- An upright edge member of a mesh guard panel beside a gantry cell; five are needed a year.
- Heights are from the floor. Three horizontal 25 mm square steel tubes end at it, with middles at 347.5, 1,352.5 and 2,357.5 mm. Wire mesh fills the fields between them.
- Its other side lies against a post, or against 6 mm packers on it, with M6 threads at 500, 1,500 and 2,200 mm, on the panel's middle plane.
- Loads: half of a 31 kg panel, and half of a 500 N push by a person leaning on the middle tube.
- The panel must come off with a hex key from the mesh side.
- Indoors, dry, painted surroundings.

The three tubes that meet it are 25 mm square, so the same section gives flush corners and one size to buy: 25 x 25 x 2 mild steel, sawn to 2,035 mm. It runs from 335 to 2,370 mm, level with the outer edges of the top and bottom tubes, and is welded to all three.

The leaning load puts 250 N on it at 1,352.5 mm, between the screws at 500 and 1,500. The bending moment is 31 N m and the stress about 26 MPa.

A screw clamping across the whole tube would squeeze its thin walls together. At each screw the near wall therefore has an 11 mm hole that lets the head through, and the far wall a 6.6 mm hole. The head clamps only the wall that lies on the post, and a short screw is enough. The holes are drilled in a jig so that they meet the post's threads.

CAD program (CadQuery, mm):

```python
"""Guard stile."""

import cadquery as cq

GUARD = 25
GUARD_WALL = 2
GUARD_RAILS = (347.5, 1352.5, 2357.5)  # middles of the bottom, middle and top rail
GUARD_SCREWS = (500, 1500, 2200)
METRIC = {4: (0.7, 4.5, 7, 8), 5: (0.8, 5.5, 8.5, 10), 6: (1, 6.6, 10, 11), 8: (1.25, 9, 13, 15), 10: (1.5, 11, 16, 18)}


def tube(w, h, wall, start, end):
    """A hollow section along the plane's normal."""
    plane = cq.Workplane("XY", origin=(0, 0, start))
    outer = plane.rect(w, h).extrude(end - start).edges("|Z").fillet(1.5 * wall)
    inner = plane.rect(w - 2 * wall, h - 2 * wall).extrude(end - start).edges("|Z").fillet(0.5 * wall)
    return outer.cut(inner)


bottom = GUARD_RAILS[0]

part = tube(GUARD, GUARD, GUARD_WALL, bottom - GUARD / 2, GUARD_RAILS[2] + GUARD / 2)
part = (
    part.copyWorkplane(cq.Workplane("ZX", origin=(0, GUARD / 2, 0)))
    .pushPoints([(z, 0) for z in GUARD_SCREWS if z > bottom])
    .cboreHole(METRIC[6][1], METRIC[6][3], GUARD_WALL, GUARD)  # the head passes the near wall and clamps the far one
)

result = part
```
